Behind the door of a bathroom wall cabinet, one shelf must be easy to move to another height, yet must not come out when someone pulls a bottle forward. Distances are from the cabinet's rear plane.

- The sides are 344 apart. Each has two pins, 5 mm across, at 30 and 115, standing 9 out of the side. The first 1 mm of each is a collar 7 across.
- The back's front face is at 3. With the door shut, a screw head on its inside reaches in to 128.
- The shelf is lifted and drawn out forwards, without tools.
- Load: 30 N of toiletries.
- Steam and wet bottles; white.
- One per cabinet, 20,000 cabinets a year.

Four notches in the underside drop over the pins. They are 3 mm deep and the pins are 5 mm across, so the shelf can't slide until it is lifted by 3 mm. Each notch is 6 mm wide and runs 11 mm in from the end, past the tip of the pin.

The shelf is 341 mm long, which leaves 1 mm in all between the collars. It is 121 mm deep, from 4 to 125 mm, so it clears both the back and the screw head on the door.

In 12 mm MDF it sags less than 0.4 mm under 30 N, taking 2,500 MPa for the board, and 9 mm remains above the notches. It is sawn, notched from below and painted all over, with 1.5 mm radii on the front edges.

The model, in CadQuery:

```python
"""Loose shelf. Its notches lie on four pins behind the door.

x = 0 is the shelf's rear edge, 4 mm in front of the cabinet's rear plane, and the door is toward -x.
Only PEG_X and LOOSE_X count from the rear plane.
"""

import cadquery as cq

CASE_W = 368
T = 12
THIN = 3  # the cabinet's back
INNER_W = CASE_W - 2 * T
EDGE_R = 1.5
PLAY = 1  # between the collars, across each pin and behind the shelf
PEG_D = 5
PEG_IN = 8
PEG_COLLAR_T = 1
PEG_X = (-30, -115)
NOTCH_W, NOTCH_D = PEG_D + PLAY, 3  # over each pin, so that the shelf can't slide out
LOOSE_W, LOOSE_D = INNER_W - 2 * PEG_COLLAR_T - PLAY, 121
LOOSE_X = -THIN - PLAY
NOTCHES = [(x - LOOSE_X, s * LOOSE_W / 2) for s in (1, -1) for x in PEG_X]

notches = (
    cq.Workplane("XY", origin=(0, 0, -T / 2))
    .pushPoints(NOTCHES)
    .slot2D(2 * PEG_IN + NOTCH_W, NOTCH_W, 90)
    .extrude(NOTCH_D)
)

shelf = (
    cq.Workplane("XY", origin=(-LOOSE_D / 2, 0, 0))
    .box(LOOSE_D, LOOSE_W, T)
    .faces("<X")
    .edges("|Y")
    .fillet(EDGE_R)
    .cut(notches)
)

result = shelf
```
